On a torch slide, this body runs on two 20 mm rods, 42 mm to either side of a lead screw. Take the screw's axis as datum and x as the direction away from the load. The rods' bushes are 23 mm outside and 25 mm long. The bronze nut has a 28 mm barrel 35 mm long, and a flange with two M5 screws 19 mm either side of the axis. A fixed dust cover, up to 136 mm wide, lies between the slider and the plate it carries, at x = -27 to -25, with screw heads 2.2 mm high. A fixed back begins at x = 26. On the upright slides two M12 inductive switches, rated to sense steel at 4 mm, stand out of it to x = 23.5, in line with the screw, and the slider is their target. The load is 30 kg, up to 240 mm off the axis, and screw thrust reaches 1.5 kN. Make 120 a year.

The slider has to reach round a fixed cover to its load. A channel 140 mm wide and 16 mm deep in the front face lets the cover pass through, with 2 mm at each edge and 3 mm behind. Two lands, 14 mm wide, stand beside it and take the carried plate on four M6 screws.

The body is 168 mm wide, 60 mm deep and 110 mm long. Bushes at both ends of each bore have their middles 85 mm apart. The load's 71 N m then puts about 830 N on a bush, or 1.7 MPa, even if one rod takes it all.

It is milled from an S235 block. Both 23 mm bores and the 28 mm nut bore are finished in one set-up, since any error between them would bind the screw. The rear face, at x = 22, clears the fixed back by 4 mm, but the switches by only 1.5 mm. That is well within their range, and the face is left plain so that they see it.

The part in CadQuery (millimetres):

```python
"""Slider."""

import cadquery as cq

PITCH = {3: 0.5, 4: 0.7, 5: 0.8, 6: 1, 8: 1.25, 10: 1.5, 12: 1.75, 16: 2}  # ISO metric coarse
TAP_DRILL = {3: 2.5, 4: 3.3, 5: 4.2, 6: 5, 8: 6.8, 10: 8.5, 12: 10.2, 16: 14}


def both(size, about=0):
    return about - size, about + size


ROD_SPAN = 84
LEAD_NUT = (28, 35)
LEAD_NUT_SCREWS = [(0, y) for y in both(19)]
SLIDER_X, SLIDER_W, SLIDER_L, SLIDER_CHANNEL, BUSH = (-38, 22), 168, 110, (140, 16), (23, 25)
SLIDER_SCREWS = [(y, z) for y in both(77) for z in both(40)]


def drilled(face, points, d, depth):
    """Cutters for holes that run from the face along its normal."""
    return face.pushPoints(points).circle(d / 2).extrude(depth)


def tapped_blind(face, points, m, depth):
    thread = drilled(face, points, m, depth)
    return thread.union(drilled(face, points, TAP_DRILL[m], depth + round(3 * PITCH[m])))


RODS = [(0, y) for y in both(ROD_SPAN / 2)]


def make_slider():
    bottom = cq.Workplane("XY", origin=(0, 0, -SLIDER_L / 2))
    back = cq.Workplane("YZ", origin=(SLIDER_X[0], 0, 0))
    centered = (False, True, True)
    channel = cq.Workplane("XY", origin=(SLIDER_X[0], 0, 0)).box(
        SLIDER_CHANNEL[1], SLIDER_CHANNEL[0], SLIDER_L, centered=centered
    )
    return (
        cq.Workplane("XY", origin=(SLIDER_X[0], 0, 0))
        .box(SLIDER_X[1] - SLIDER_X[0], SLIDER_W, SLIDER_L, centered=centered)
        .cut(channel)
        .cut(drilled(bottom, RODS, BUSH[0], SLIDER_L))
        .cut(drilled(bottom, [(0, 0)], LEAD_NUT[0], SLIDER_L))
        .cut(tapped_blind(bottom, LEAD_NUT_SCREWS, 5, 13))
        .cut(tapped_blind(back, SLIDER_SCREWS, 6, 14))
    )


result = make_slider()
```
